- Carries a lidar above the flat sensor deck of a delivery robot.
- Datum: the deck's top, under the lidar's axis; y points forward.
- Lidar: 103 mm across, 0.83 kg, underside at 125 mm so that it sees over its neighbours. One central 1/4-20 screw from below, two 4 mm pins 88.9 mm apart across the robot, and a cable 32 mm behind the axis.
- Under it stands a sealed box, 64 wide, 34 deep and 52 high, centred at y 28. A 44 mm cable port in the deck is at y -25.
- An antenna cable comes down outside at the rear and must enter.
- Deck: 6 mm plate, M4 screws from below.
- Room on the deck: 150 x 140 mm.
- Load: a 100 N push at the lidar.
- Rain and sun; 30 a year.

The turret is a hollow tower that narrows from the box's room to the lidar's size. The base is 138 x 130 mm and rises straight for 61 mm, past the 52 mm box. It then tapers to a 107 mm top that just carries the lidar. The walls are 4 mm thick at the base and grow to 5 to 6 mm just under the roof.

The roof is 6 mm thick and holds the lidar's screw hole, its two pin holes and a 14 mm cable hole. An arch in the rear wall, 98 mm wide and 83 high, lets in the antenna cable and a hand.

Four blocks inside the side walls take M4 inserts at 57 mm to the sides and 32 mm fore and aft. A 100 N push about 160 mm up gives 16 N m; over the 64 mm between the rows that is 125 N a screw.

Printing in PA12 makes the tapered shell, blocks and arch in one piece without a mould. Paint protects it from the sun.

CAD program (CadQuery, mm):

```python
"""Turret."""

import cadquery as cq

SIDES = (-1, 1)
PLATE = 6
DECK_Z = 955
DECK_TOP = DECK_Z + PLATE
TURRET = (138, 130)
TURRET_SHOULDER = 1022
TURRET_TOP = 1086
TURRET_SCREW = (57, 32)
ARCH = ((49, 0), (49, 58), (24, 83))
LIDAR_D = 103
LIDAR_PINS = 88.9
LIDAR_PORT = -32


def both(points):
    """A half outline on the +x side, completed by its mirror image."""
    return [*points, *((-x, y) for x, y in reversed(points) if x)]


def pad(w, h, r, z):
    return cq.Sketch().rect(w, h).vertices().fillet(r).moved(cq.Location(cq.Vector(0, 0, z)))


def hull(wall, low, shoulder, high):
    neck = LIDAR_D + 4 - 2 * wall
    w, h = TURRET[0] - 2 * wall, TURRET[1] - 2 * wall
    return (
        cq.Workplane("XY")
        .placeSketch(
            pad(w, h, 26 - wall, low),
            pad(w, h, 26 - wall, shoulder),
            pad(neck, neck, 44 - wall, high),
        )
        .loft(ruled=True)
    )


def make_turret():
    shoulder, top = TURRET_SHOULDER - DECK_TOP, TURRET_TOP - DECK_TOP
    turret = hull(0, 0, shoulder, top).cut(hull(4, -1, shoulder, top - 6))

    # screw blocks, run into the side walls
    inner, outer = TURRET_SCREW[0] - 6, TURRET[0] / 2 - 2
    blocks = (
        cq.Workplane("XY")
        .rarray(inner + outer, 2 * TURRET_SCREW[1], 2, 2)
        .rect(outer - inner, 12)
        .extrude(12)
    )
    turret = turret.union(blocks)

    arch = (
        cq.Workplane("XZ", origin=(0, -(TURRET[1] / 2 - 24), 0))
        .polyline(both([(ARCH[0][0], -1), *ARCH[1:]]))
        .close()
        .extrude(30)
        .edges("|Y")
        .edges("not <Z")
        .fillet(6)
    )
    turret = turret.cut(arch)

    screws = (
        cq.Workplane("XY")
        .rarray(2 * TURRET_SCREW[0], 2 * TURRET_SCREW[1], 2, 2)
        .circle(5 / 2)
        .extrude(9)
    )
    turret = turret.cut(screws)

    return (
        turret.copyWorkplane(cq.Workplane("XY", origin=(0, 0, top)))
        .pushPoints([(0, 0)])
        .hole(6.8, 12)  # the lidar's 1/4-20 screw
        .pushPoints([(s * LIDAR_PINS / 2, 0) for s in SIDES])
        .hole(4.1, 4)
        .pushPoints([(0, LIDAR_PORT)])
        .hole(14, 7)
    )


result = make_turret()
```
